Lower half of a water pump that drives a pool robot by two jets. Datum: pump axis on top of the deck; jets leave toward −y.
- Deck: 3.2 mm thick, 38.2 mm inlet hole on the axis.
- Posts on the deck: x ±57, y −17.5 and 31.5; 6.8 mm wide at the foot, 6.4 at the top, 17.8 high.
- Impeller: 46 mm, anticlockwise from above, blade feet at z 3.3.
- A cover closes the pump at z 17.8.
- Two non-return flaps, 33.4 wide × 14 high, on 3 mm bars 37 long. Axes at x ±47, z 16.1, centred at y 7; they swing outward to 90°.
- Two grilles, x 67 to 109 on each side. Their back face curves from y −33.5 at x 68 through y −18.3 at x 86 to y −9.8 at x 104.
- 84 L/min at 4.5 kPa, chlorinated water.
- 60,000 a year.

Water has to leave one impeller by two ways and turn toward the grilles. An open channel with a separate cover can be moulded without side slides; I use ABS, as it sits out of the sun.

Two volutes wind round the impeller, each into a channel 34 mm wide and 16 high. At 42 L/min that is 0.0007/0.000544 = 1.3 m/s. Each then turns into a mouth 36 mm wide, cut off along the grille's curve with 0.45 mm to spare at the foot and 0.64 at the rim.

The floor is 1.8 mm thick. The walls taper from 2 mm to about 1.65 at the rim. The inlet eye is 34 mm wide, and its spigot fits the deck's hole with 0.3 mm a side. Four ears slip over the posts.

In each channel a sill and two jambs form the flap's seat. Notches open at the top take its bar, so the flaps drop in before the cover goes on.

CAD program (CadQuery, mm):

```python
"""Front pump housing, about the pump's axis; the top of the deck is at z 112."""

import math
import cadquery as cq

PIN_DRAFT = 0.6
SIDES = (1, -1)
BOSS_D = 6.4
HULL_X = 157.5
DECK_Z = 112
WALL = 3.2
FRONT_COURSE = [(0, -132.3, 75), (88.4, -34.2, 83), (140, -24.2, 0)]  # the band, a wall that holds both front grilles: corners and radii of its outer face, from the robot's middle
REAR_COURSE = [(0, 158, 86), (82, 82.5, 45), (140, 82, 0)]  # the same for the rear band
BAND_T = 2.2
POD_Y = 20
PUMP_SPAN = 40
EYE_D = 34
DUCT_T, DUCT_H = 1.8, 16
DUCT_Y0 = -10
DUCT_Y1 = 24
FLAP_X = 47
VOLUTE = {-1: [(40, DUCT_Y0, 5), (22, -31, 26), (-12, -27, 20), (-24, DUCT_Y0, 4)], 1: [(-38, DUCT_Y1, 10), (-16, 32, 30), (8, 28, 20), (20, 17, 3), (30, DUCT_Y1, 8)]}
MOUTHS, MOUTH_GAP = {-1: (68, 104), 1: (66, 96)}, 0.4  # inner and outer x of the front and rear ducts, which end this close behind their grilles
PUMP_POSTS = [(s * 57, y) for s in SIDES for y in (DUCT_Y0 - 7.5, DUCT_Y1 + 7.5)]
DUCT_Z0 = DECK_Z + DUCT_T
DUCT_Z1 = DUCT_Z0 + DUCT_H
FLAP_Z = DUCT_Z1 - 1.7


def slope(degrees):
    return math.tan(math.radians(degrees))


def outline(corners, grow=0.0, height=0.0):
    """A closed outline through corners (u, v, radius), grown all round."""
    points = [cq.Vector(u, v, height) for u, v, _ in corners]
    hand = math.copysign(1, sum(a.cross(b).z for a, b in zip(points, points[1:] + points[:1])))
    marks = []
    for k, (point, (_, _, radius)) in enumerate(zip(points, corners)):
        arrive, leave = (point - points[k - 1]).normalized(), (points[(k + 1) % len(points)] - point).normalized()
        turn = math.atan2(arrive.cross(leave).z, arrive.dot(leave))
        out = (arrive + leave).cross(cq.Vector(0, 0, hand)).normalized()
        point, convex = point + out * (grow / math.cos(turn / 2)), math.copysign(1, turn * hand)
        radius = max(radius + convex * grow, 0.3) if radius else 0
        reach, sag = radius * abs(math.tan(turn / 2)), radius * (1 / math.cos(turn / 2) - 1)
        marks.append((point - arrive * reach, point - out * (convex * sag), point + leave * reach, radius))
    edges = []
    for before, (start, middle, end, radius) in zip(marks[-1:] + marks, marks):
        edges.append(cq.Edge.makeLine(before[2], start))
        if radius:
            edges.append(cq.Edge.makeThreePointArc(start, middle, end))
    return cq.Wire.assembleEdges(edges)


def prism(corners, root, tip, grow=0.0, draft=PIN_DRAFT):
    """An outline raised from height root, where it has its size, to height tip; it narrows by the draft."""
    return cq.Solid.makeLoft([outline(corners, grow, root), outline(corners, grow - abs(tip - root) * slope(draft), tip)], True)


def post(d, root, tip, draft=PIN_DRAFT):
    """A boss or core pin of diameter d at its tip, which widens by the draft toward its root."""
    length = abs(tip - root)
    return cq.Solid.makeCone(d / 2 + length * slope(draft), d / 2, length, cq.Vector(0, 0, root), cq.Vector(0, 0, math.copysign(1, tip - root)))


def course(end):
    """The corners of the front (-1) or rear (1) band, from left to right."""
    half = FRONT_COURSE if end < 0 else REAR_COURSE
    return [(-x, y, r) for x, y, r in half[:0:-1]] + half


def duct(end):
    """The channel of the front (-1) or rear (1) pump about its axis: two volutes, each of which leads to a mouth."""
    (inner, outer), reach = MOUTHS[end], -44
    return [(inner, reach, 0), (inner, DUCT_Y0, 6), *VOLUTE[-1], (-inner, DUCT_Y0, 6), (-inner, reach, 0),
            (-outer, reach, 0), (-outer, DUCT_Y1, 26), *VOLUTE[1], (outer, DUCT_Y1, 26), (outer, reach, 0)]


def duct_mouths(end, root, tip):
    """All that lies behind the band, about the pump's axis."""
    corners = [(x, PUMP_SPAN - end * (y - POD_Y), r) for x, y, r in course(end)] + [(HULL_X, 60, 0), (-HULL_X, 60, 0)]
    return prism(corners, root, tip, -BAND_T - MOUTH_GAP)


end = -1

sill = (
    cq.Workplane("XY", origin=(FLAP_X - 0.9, (DUCT_Y0 + DUCT_Y1) / 2, DUCT_Z0 - 0.5))
    .rect(1.7, DUCT_Y1 - DUCT_Y0 + 1)
    .extrude(2.1, taper=PIN_DRAFT)
)
seats = (
    cq.Workplane("XY", origin=(FLAP_X - 0.9, 0, DUCT_Z0 - 0.5))
    .pushPoints([(0, DUCT_Y0 + 0.2), (0, DUCT_Y1 - 0.2)])
    .rect(1.8, 2.8)
    .extrude(FLAP_Z - 2 - (DUCT_Z0 - 0.5), taper=PIN_DRAFT)
    .union(sill)
    .mirror("YZ", union=True)
)
notches = (
    cq.Workplane("XZ", origin=(0, DUCT_Y1 + 3, 0))
    .polyline([(FLAP_X - 1.7, DUCT_Z1 + 1), (FLAP_X - 1.62, FLAP_Z - 1.6), (FLAP_X + 1.62, FLAP_Z - 1.6), (FLAP_X + 1.7, DUCT_Z1 + 1)])
    .close()
    .extrude(DUCT_Y1 - DUCT_Y0 + 6)
    .edges("|Y").edges("<Z")
    .fillet(1.55)
    .mirror("YZ", union=True)
)
ears = (
    cq.Workplane("XY", origin=(0, 0, DECK_Z))
    .pushPoints([(x, y - math.copysign(0.5, y)) for x, y in PUMP_POSTS])
    .rect(11, 13)
    .extrude(DUCT_T)
    .edges("|Z")
    .fillet(3)
    .cut(cq.Workplane("XY", origin=(0, 0, DECK_Z - 1)).pushPoints(PUMP_POSTS).circle(BOSS_D / 2 + 0.4).extrude(DUCT_T + 2))
)

housing = (
    cq.Workplane(obj=prism(duct(end), DECK_Z, DUCT_Z1, DUCT_T + 0.2))
    .cut(prism([(x, y - 9 * (r == 0), r) for x, y, r in duct(end)], DUCT_Z0, DUCT_Z1 + 1, 0, -PIN_DRAFT))
    .intersect(duct_mouths(end, DECK_Z - 5, DUCT_Z1 + 5))
    # inlet eye
    .union(post(EYE_D + 2 * DUCT_T, DECK_Z, DECK_Z - WALL - 0.5))
    .cut(post(EYE_D, DECK_Z - 5, DUCT_Z0 + 1, 2))
    # seats and peg notches of the two flaps
    .union(seats)
    .cut(notches)
    # ears that locate it on the deck's posts
    .union(ears)
)

result = housing
```
